The return run of the rover's sieving belt turns from its slope to level round one roller. I need the uprights that hold that roller's pins, one on each side.

Each stands on a 25 mm wide frame beam; heights count from the beam's top. The pin's axis is 31 mm up, horizontal and square to the beam. The pin is 16 mm in diameter and butts against the upright's inner face, and an M5 screw from outside pulls it tight. A 2 mm gusset of 5052-H32 on the outer face, 25 mm wide above the beam, ties upright and beam together; it has a 4 mm rivet hole 9 mm up and takes the pin's screw as well.

If the belt jams, the roller pulls mostly upward with 230 N on each side, acting 44 mm inside the upright's inner face. Sand falls on all of this. Two a year.

The pin's overhang matters more than the force: the pull acts 56.5 mm from the upright's middle, and 230 N x 56.5 mm is 13 N m, which tries to tip the upright sideways. A 25 x 25 x 1.5 mm 6061-T6 tube takes that and the pull itself at about 18 MPa across the screw hole, and it sits flush with both the beam and the gusset.

The joint to the beam needs a gusset on both faces. With one on the outer face only, 230 N x 70 mm, or 16 N m, would bend that 25 x 2 mm plate where it leaves the beam: about 970 MPa, where 5052-H32 yields at about 190, so the upright would lean until the roller binds on its pins. I therefore ask the gusset's designer for a second one on the inner face, of the same 2 mm sheet and riveted to the beam in the same way, but cut off 20 mm above the beam, which leaves 3 mm under the pin. Its rivet in the upright carries 230 N x 69 mm / 26 mm, about 610 N, in shear, where a 4 mm stainless steel blind rivet holds over 2,000. The upright's rivet hole passes both walls, so that it serves both gussets.

It is sawn to 51 mm, which leaves 12 mm of tube above the pin, so the pin's end is backed by flat wall all round. Holes are drilled in a jig, since the pins on both sides must line up, and the piece is then tumbled.

The rivet hole is 4.1 mm. The screw must be tight to keep the pin square, and it would crush a bare tube. So one wall is opened to 8.1 mm for a glued crush sleeve with a 5.5 mm bore, and the clamping force goes through that.

The part in FreeCAD (millimetres):

```python
"""Bend stub, lying along x with its foot on the beam at x = 0.
LOW_Z (the beam's middle) and the other heights count from the rover's zero, 335 below the beam's top."""

import FreeCAD as App
import Part
from FreeCAD import Vector

X, Y = Vector(1, 0, 0), Vector(0, 1, 0)
TUBE, WALL = 25, 1.5
HALF = TUBE / 2
RIVET = 4.1
CLEAR = {3: 3.4, 4: 4.5, 5: 5.5, 6: 6.6, 8: 9}
SLEEVES, GLUE = {5: (CLEAR[5], 8), 6: (CLEAR[6], 10)}, 0.1  # bore and outside of a tube's crush sleeves, and their seat's play
LOW_Z = 322.5
STUB_RIVET_Z = 344
ROLLER_Z = 366


def holes(d, spots, way, depth=None):
    """Drills at each spot: right through along way, or depth deep behind the spot."""
    if depth:
        return [Part.makeCylinder(d / 2, depth, s - way * depth, way) for s in spots]
    return [Part.makeCylinder(d / 2, 400, s - way * 200, way) for s in spots]


def tube(length, start=0, side=()):
    """Tube along x. Holes (d, stations) pass both walls, side along y; stations count from start.
    Where d is one of SLEEVES, one wall is opened for that sleeve."""
    inner = TUBE - 2 * WALL
    piece = Part.makeBox(length, TUBE, TUBE, Vector(0, -HALF, -HALF))
    piece = piece.cut(Part.makeBox(length + 2, inner, inner, Vector(-1, -inner / 2, -inner / 2)))
    for d, stations in side:
        spots = [X * (s - start) for s in stations]
        if d in SLEEVES.values():
            d, outside = d
            for drill in holes(outside + GLUE, [s - Y * HALF for s in spots], -Y, WALL):
                piece = piece.cut(drill)
        for drill in holes(d, spots, Y):
            piece = piece.cut(drill)
    return piece


top = 386
rivets = [STUB_RIVET_Z]  # through both walls, for a gusset on each face
bolts = [ROLLER_Z]

result = tube(top - LOW_Z - HALF, LOW_Z + HALF, side=[(RIVET, rivets), (SLEEVES[5], bolts)])
Part.show(result)
```
